The lowest cover of an indoor robot hides the chassis from below and takes knocks from shoes. Heights are from the floor, and x (across) and y (forward) from the middle of the base.

- Above it, a shell ends at 55 mm height with a plan of 460 × 452 mm and 145 mm corners. The outlines should meet.
- The chassis's underside lies at 70 mm, with M4 threads at (±25, ±192) and (±203, ±45).
- Drive wheels at x ±160, y 0: 140 mm across, 48 mm wide over their covers, moving 6.5 mm up and down.
- Castors at (±123, −153) and (±114, 158), each sweeping a 105 mm circle.
- A battery tray, 122 × 240 mm, drops out through the middle.
- Stay at least 25 mm above the floor.
- It must come off from below with a screwdriver. 2,000 a year.

At 2,000 a year a shallow tray with this many openings is a moulding, and ABS takes the knocks. The wall is 3 mm. The sides lean in by 6° and end in an 8 mm radius at 30 mm above the floor. The upper edge stops 0.3 mm under the shell as drawn. A moulded rim of this size can warp by more than that, so the two may touch in places; the shallow tray gives there as the screws draw its cups up to the chassis.

The chassis lies 40 mm above the skirt's underside. Eight hollow cups bridge that height. Each has a 2.5 mm floor at the top for the screw and a 13 mm hollow below for the head and the driver. The cups taper by 1.5° and pull straight out of the mould with the rest.

The wheel openings are 54 × 150 mm, which leaves 3 mm beside the covers. The castors get round openings of 113 mm. The battery's way is 128 × 246 mm, so the tray passes with 3 mm all round while the skirt stays on.

The model, in CadQuery:

```python
"""Skirt."""

import math
import cadquery as cq

SIDES = (-1, 1)
CLEAR = {3: 3.4, 4: 4.5, 5: 5.5, 6: 6.6}  # clearance holes by thread
BASE_W, BASE_L, BASE_R = 460, 452, 145  # plan at the foot of the shell above, here called the band
SHELL_WALL = 3
SKIRT_Z = 30
BAND_Z = 55
SKIRT_DRAFT = 6
SKIRT_EDGE_R = 8
SEAM = 0.3
CUP_D, CUP_FLOOR = 13, 2.5
CUPS = [(s * x, k * y) for x, y in ((25, 192), (203, 45)) for s in SIDES for k in SIDES]
CHASSIS_Z = 70
TRAY_W = 122
TRAY_END = 120
TRAY_CORNER_R = 12
TRACK = 320
ARM_X = 114
CASTOR_D = 65
CASTOR_TRAIL = 20
CASTOR_Y, REAR_CASTOR, CASTOR_SWING = 158, (123, -153), CASTOR_TRAIL + CASTOR_D / 2
CASTORS = [(s * x, y) for s in SIDES for x, y in (REAR_CASTOR, (ARM_X, CASTOR_Y))]
WELL_W = 54
WELL_L = 150


def tan(degrees):
    return math.tan(math.radians(degrees))


def tapered(plane, w, l, r, height, draft):
    """A rounded block on a plane, which narrows as it rises."""
    outline = cq.Sketch().rect(w, l).vertices().fillet(r)
    return cq.Workplane(plane).placeSketch(outline).extrude(height, taper=draft)


def peg(origin, normal, d, height, draft=0.5):
    """A round pin along the normal, which narrows as it rises."""
    return cq.Solid.makeCone(d / 2, d / 2 - height * tan(draft), height, cq.Vector(*origin), cq.Vector(*normal))


def skirt_body(wall=0):
    plane = cq.Plane((0, 0, BAND_Z - SEAM), (1, 0, 0), (0, 0, -1))
    return (
        tapered(plane, BASE_W - 2 * wall, BASE_L - 2 * wall, BASE_R - wall, BAND_Z - SEAM - SKIRT_Z - wall, SKIRT_DRAFT)
        .faces("<Z")
        .edges()
        .fillet(SKIRT_EDGE_R - wall)
    )


def skirt_cups():
    """Cups that rise from the skirt's floor to the chassis plate."""
    return [peg((x, y, CHASSIS_Z), (0, 0, -1), CUP_D + 2 * CUP_FLOOR, CHASSIS_Z - SKIRT_Z - 1, -1.5) for x, y in CUPS]


def skirt_openings():
    """Ways for wheels, castors and battery, and the hollows of the cups."""
    floor = cq.Workplane("XY", origin=(0, 0, SKIRT_Z))
    wells = (
        floor.pushPoints([(s * TRACK / 2, 0) for s in SIDES])
        .rect(WELL_W, WELL_L)
        .extrude(SHELL_WALL)
        .edges("|Z")
        .fillet(10)
    )
    tray = (
        cq.Workplane("XY", origin=(0, 0, SKIRT_Z))
        .rect(TRAY_W + 6, 2 * TRAY_END + 6)
        .extrude(SHELL_WALL)
        .edges("|Z")
        .fillet(TRAY_CORNER_R + 3)
    )
    ways = tray.union(wells)
    for x, y in CASTORS:
        ways = ways.union(peg((x, y, SKIRT_Z), (0, 0, 1), 2 * CASTOR_SWING + 8, SKIRT_EDGE_R, 1))
    for x, y in CUPS:
        top = (x, y, CHASSIS_Z - CUP_FLOOR)
        ways = ways.union(peg(top, (0, 0, -1), CUP_D, CHASSIS_Z - CUP_FLOOR - SKIRT_Z, -1.5))
        ways = ways.union(peg(top, (0, 0, 1), CLEAR[4], CUP_FLOOR))
    return ways


skirt = skirt_body().cut(skirt_body(SHELL_WALL))
for cup in skirt_cups():
    skirt = skirt.union(cup)

result = skirt.cut(skirt_openings())
```
